- Connects a machine's load-signal hose to a pump's control valve and throttles the signal on its way in.
- Valve side: 7/16-20 UNF port to SAE J1926, on a flat round face of 19 mm. The adapter must not overhang this face.
- Hose side: the same port size, female, in line.
- Throttling: between 1 and 2 L/min of mineral oil at a pressure drop of 20 bar. A limiter downstream can then pull the signal down, yet the valve still responds.
- Up to 280 bar; outdoors, in mud; tightened with a spanner.
- Yearly need: 1,000.

I make the adapter in one piece from hexagon bar of free-cutting steel. It is turned, with the port and both oil holes on one axis.

The hexagon is 16 mm across flats and 18.5 mm over its corners, inside the 19 mm face; a 17 mm one would overhang. The thinnest wall is at the mouth of the hose port, about 1.45 mm: 28 x 12.45 / (2 x 1.45) = 120 MPa at 280 bar.

The throttle is a 0.8 mm hole. With a flow coefficient of 0.7 it passes about 1.4 L/min at 20 bar. Such a hole should be short to drill, so a 4 mm oilway comes down from the hose side and leaves only about 3 mm at the stud's tip.

The stud is 9 mm long, with a relief under the hexagon for the port's O-ring.

CAD program (CadQuery, mm):

```python
"""Signal adapter."""

from math import cos, radians, tan
import cadquery as cq

SAE4 = (11.11, 1.27)  # 7/16-20 UNF port
MOUTH, DEPTH, ANGLE, NECK, RELIEF = 12.45, 2.4, 12, 9.25, 2.4
ADAPTER_AF, ADAPTER_L, STUD_THREAD, ORIFICE_D = 16, 27, 9, 0.8
PORT_L, OILWAY_D = 11.5, 4


def drill_under(d, pitch):
    step = 0.05 if d - pitch < 13 else 0.25
    return round(round((d - pitch) / step) * step, 2)


def spun(*corners):
    """The solid that a closed line of (diameter, z) sweeps about z."""
    return (
        cq.Workplane("XZ")
        .polyline([(d / 2, z) for d, z in corners])
        .close()
        .revolve(360, (0, 0, 0), (0, 1, 0))
    )


def hexagon(flats, z0, z1):
    """A hexagon with its corners turned off at 30 degrees."""
    small, large = 0.96 * flats, 1.16 * flats
    bevel = (large - small) / 2 * tan(radians(30))
    blank = spun((0, z0), (small, z0), (large, z0 + bevel), (large, z1 - bevel), (small, z1), (0, z1))
    prism = cq.Workplane("XY", origin=(0, 0, z0)).polygon(6, flats / cos(radians(30))).extrude(z1 - z0)
    return prism.intersect(blank)


def stud(d, length):
    """A male thread under z = 0, with its relief and its chamfer."""
    return spun((0, 0), (NECK, 0), (NECK, -RELIEF), (d, -RELIEF),
                (d, (d - NECK) / 2 - length), (NECK, -length), (0, -length))


d, pitch = SAE4
core = drill_under(d, pitch)
throat = MOUTH - 2 * DEPTH * tan(radians(ANGLE))
seat_end = ADAPTER_L - DEPTH - (throat - core) / 2
port_end = ADAPTER_L - PORT_L - 2 * pitch
oilway_end = 4 - STUD_THREAD
orifice_end = 4 - STUD_THREAD

# signal port
signal_port = spun((0, ADAPTER_L), (d, ADAPTER_L), (d, ADAPTER_L - PORT_L), (core, ADAPTER_L - PORT_L),
                   (core, port_end), (0, port_end - 0.3 * core))

# signal port ring seat
ring_seat = spun((0, ADAPTER_L), (MOUTH, ADAPTER_L), (throat, ADAPTER_L - DEPTH), (core, seat_end), (0, seat_end))

oilway = spun((0, ADAPTER_L), (OILWAY_D, ADAPTER_L), (OILWAY_D, oilway_end), (0, oilway_end - 0.3 * OILWAY_D))
orifice = spun((0, -STUD_THREAD), (ORIFICE_D, -STUD_THREAD), (ORIFICE_D, orifice_end),
               (0, orifice_end + 0.3 * ORIFICE_D))

result = (
    hexagon(ADAPTER_AF, 0, ADAPTER_L)
    .union(stud(d, STUD_THREAD))
    .cut(signal_port)
    .cut(ring_seat)
    .cut(oilway)
    .cut(orifice)
)
```
